- Frame of a 13 mm keyed drill chuck. Datum: nose face z = 0, spindle shoulder z = 60.
- Spindle: 1/2-20 UNF, 12 to 15 mm long. An M6 × 22 screw, head 11 × 5 mm, enters it from the front by at least 6 mm.
- Three jaws, 7.45 mm round, 120° apart: axes 2.8 mm off centre at z = 0, leaning outward 15° toward the rear. Tails retract to z = 56. Each presses outward with 2.4 kN.
- Split nut, z 22.6 to 36: bore 28 mm to z = 26.8, then a conical thread from 22.6 mm diameter. It turns, and thrusts rearward with 2.9 kN.
- Sleeve, fitted from the rear: turning lip, bore 37 mm, z 56.5 to 58.
- Key: 6 × 6 mm pilot, end chamfered 0.5 mm, radial at z = 17.5 midway between jaws; its shoulder stops about 15.6 mm from the axis.
- Bits to 13 mm, inserted 28 mm. Chips, damp.
- 100,000 a year.

All but the jaw bores and key holes shares one axis, so the body is turned from C45. The spindle end is finished first and holds the piece while the jaw bores and nose are cut.

The jaw bores are 7.5 mm, 0.05 mm over the jaws. The nose is induction hardened, because a nearly closed jaw bears on little of it. The nut runs between the nose shoulder at 22.5 mm and a thrust flange at 36 mm, with 0.1 mm end play, and is centred on a 27.9 mm step. The thrust face sees under 10 MPa and stays soft.

Behind the flange an 18 mm waist clears the jaw tails and leaves 2.6 mm of wall around the spindle thread. The flange's back is a cone square to the jaw bores, so the drill comes out square. A 36.9 mm rear flange guides the sleeve.

The bit bore is 13.5 × 29 mm, with an 11.5 mm counterbore behind it that hides the screw head. The key holes are 6.1 mm, and their drill points stop the pilot.

The model, in CadQuery:

```python
"""Body."""

from math import radians, tan
import cadquery as cq

EDGE, DRILL_POINT, JIG_DRILL_POINT = 0.5, 140, 118
NOSE_D, NOSE_L, NOSE_CHAMFER, SEAM, BORE_D = 30, 22.5, 5, 0.4, 13.5
KEY_HOLE_D, KEY_HOLE_L, KEY_HOLE_MOUTH = 6.1, 5.1, 7  # for a DIN 6349 key, size S2, whose pilot seats in the drill point
KEY_HOLE_Z, KEY_HOLE_PLACES = 17.5, (60, 180, 300)
MOUNT_D = 12.7
MOUNT_L = 20
MOUNT_CORE_D, MOUNT_CORE_L, MOUNT_MOUTH_D, MOUNT_MOUTH_L = 11.5, 22, 13, 1.5
BORE_L, SCREW_HEAD_D, SCREW_SEAT_Z, PASSAGE_D = 29, 11.5, 34, 6.5  # the drill's M6 x 22 screw lies sunk behind the bit
STEP_D, GROOVE_D, GROOVE_Z = 27.9, 22, 25
THRUST_Z, THRUST_L, WAIST_D = 36, 2, 18
FLANGE_D, FLANGE_Z, FLANGE_END, BOSS_D, BODY_L = 36.9, 56.5, 58.5, 23, 60
JAW_PLACES = (0, 120, 240)
JAW_ANGLE, JAW_OFFSET, JAW_BORE_D, JAW_D = 15, 2.8, 7.5, 7.45  # the offset is that of the jaw's axis at the nose face
SLOPE = tan(radians(JAW_ANGLE))
JAW_PLANE = cq.Plane(origin=(JAW_OFFSET, 0, 0), xDir=(1, 0, -SLOPE), normal=(SLOPE, 0, 1))
WAIST_Z = THRUST_Z + THRUST_L + (FLANGE_D - WAIST_D) / 2 * SLOPE  # the flange's back is square to the jaw bores


def point(d, angle=DRILL_POINT):
    """The length of a drill's point."""
    return d / 2 / tan(radians(angle / 2))


def turned(*profile):
    """A solid of revolution from points (r, z)."""
    return cq.Workplane("XZ").polyline(profile).close().revolve(360, (0, 0), (0, 1))


def drilled(d, depth, angle=DRILL_POINT):
    return turned((0, 0), (d / 2, 0), (d / 2, depth), (0, depth + point(d, angle)))


# Nose, step, nut groove, thrust flange, waist, rear flange and seating boss
body = turned(
    (0, 0), (NOSE_D / 2 - NOSE_CHAMFER, 0), (NOSE_D / 2, NOSE_CHAMFER), (NOSE_D / 2, NOSE_L - SEAM),
    (NOSE_D / 2 - SEAM, NOSE_L), (STEP_D / 2, NOSE_L), (STEP_D / 2, GROOVE_Z), (GROOVE_D / 2, GROOVE_Z),
    (GROOVE_D / 2, THRUST_Z), (FLANGE_D / 2, THRUST_Z), (FLANGE_D / 2, THRUST_Z + THRUST_L), (WAIST_D / 2, WAIST_Z),
    (WAIST_D / 2, FLANGE_Z), (FLANGE_D / 2, FLANGE_Z), (FLANGE_D / 2, FLANGE_END - EDGE),
    (FLANGE_D / 2 - EDGE, FLANGE_END), (BOSS_D / 2, FLANGE_END), (BOSS_D / 2 - 2 * EDGE, BODY_L), (0, BODY_L))

# Bit bore, the seat of the drill's retaining screw, and the spindle thread with room for its run-out
mount_core = drilled(MOUNT_CORE_D, MOUNT_CORE_L).rotate((0, 0, 0), (1, 0, 0), 180).translate((0, 0, BODY_L))
body = (
    body
    .faces("<Z").workplane().cboreHole(SCREW_HEAD_D, BORE_D, BORE_L, SCREW_SEAT_Z)
    .cut(mount_core)
    .faces(">Z").workplane().cboreHole(MOUNT_D, MOUNT_MOUTH_D, MOUNT_MOUTH_L, MOUNT_L)
    .faces(">Z").workplane().hole(PASSAGE_D)
)
for end in ("<Z", ">Z"):
    body = body.faces(end).edges(cq.selectors.RadiusNthSelector(0)).chamfer(EDGE)

# Jaw bores and countersunk key holes
jaw_bore = cq.Workplane(JAW_PLANE).workplane(offset=WAIST_Z + JAW_D).circle(JAW_BORE_D / 2).extrude(-BODY_L)
for place in JAW_PLACES:
    body = body.cut(jaw_bore.rotate((0, 0, 0), (0, 0, 1), place))

key_hole = (
    drilled(KEY_HOLE_D, KEY_HOLE_L, JIG_DRILL_POINT)
    .union(turned((0, 0), (KEY_HOLE_MOUTH / 2, 0), (0, KEY_HOLE_MOUTH / 2)))
    .rotate((0, 0, 0), (0, 1, 0), -90)
    .translate((NOSE_D / 2, 0, KEY_HOLE_Z))
)
for place in KEY_HOLE_PLACES:
    body = body.cut(key_hole.rotate((0, 0, 0), (0, 0, 1), place))

result = body
```
